- Plain bearing for the small steel cranks in a robot hand; each crank runs in two.
- Journal: 5.97 mm in diameter, with a shoulder 3.05 mm from the seat's floor.
- Seat: a 7.2 mm bore in aluminium, 2.55 to 2.9 mm deep, with a 7.8 mm chamfered mouth. The floor has a 6.4 mm hole for the journal.
- The bearing must also guide the crank's shoulder sideways.
- In one of a hand's twelve bearings, a gear motor's 6 mm pilot also enters the bore, 0.55 mm deep from the seat's floor.
- Load: up to about 350 N radially, swinging through 90° at about 60°/s (the crank that swings the thumb: 124° at about 150°/s), greased, in dry rooms.
- Needed: 2,400 a year.

The motion is slow and the load high for the size: 350 / (6 × 3) is about 19 MPa. Greased phosphor bronze takes that, and only 0.6 mm of wall fits between journal and seat. At this size the part comes complete off a bar lathe.

It is 7.22 mm outside, so it presses into the 7.2 mm seat with 0.02 mm. The bore is 6.02 mm before pressing. Even if it closes by the whole interference, 0.03 mm of running clearance stays on the journal. The gear motor's 6 mm pilot would then have none, so the bush under that motor is gauged after pressing and, if tight, reamed to 6.01 mm.

The length is 3 mm. The front face therefore stands proud of even the deepest seat and leaves 0.05 mm to the crank's shoulder, so steel runs against bronze and never against aluminium.

A 0.3 mm chamfer on the outer edge starts the bush in its seat. A 0.15 mm chamfer in the bore at the other end leads the journal in.

The model, in CadQuery:

```python
"""Bush."""

import cadquery as cq

BUSH_D = 7.2
BUSH_BORE = 6.02
BUSH_L = 3
BUSH_PRESS = 0.02
BUSH_NOSE = 0.3
BUSH_MOUTH = 0.15

r, bore = (BUSH_D + BUSH_PRESS) / 2, BUSH_BORE / 2
bush = (
    cq.Workplane("XZ")
    .polyline([
        (bore, 0),
        (r - BUSH_NOSE, 0),
        (r, BUSH_NOSE),
        (r, BUSH_L),
        (bore + BUSH_MOUTH, BUSH_L),
        (bore, BUSH_L - BUSH_MOUTH),
    ])
    .close()
    .revolve(360, (0, 0, 0), (0, 1, 0))
)

result = bush
```
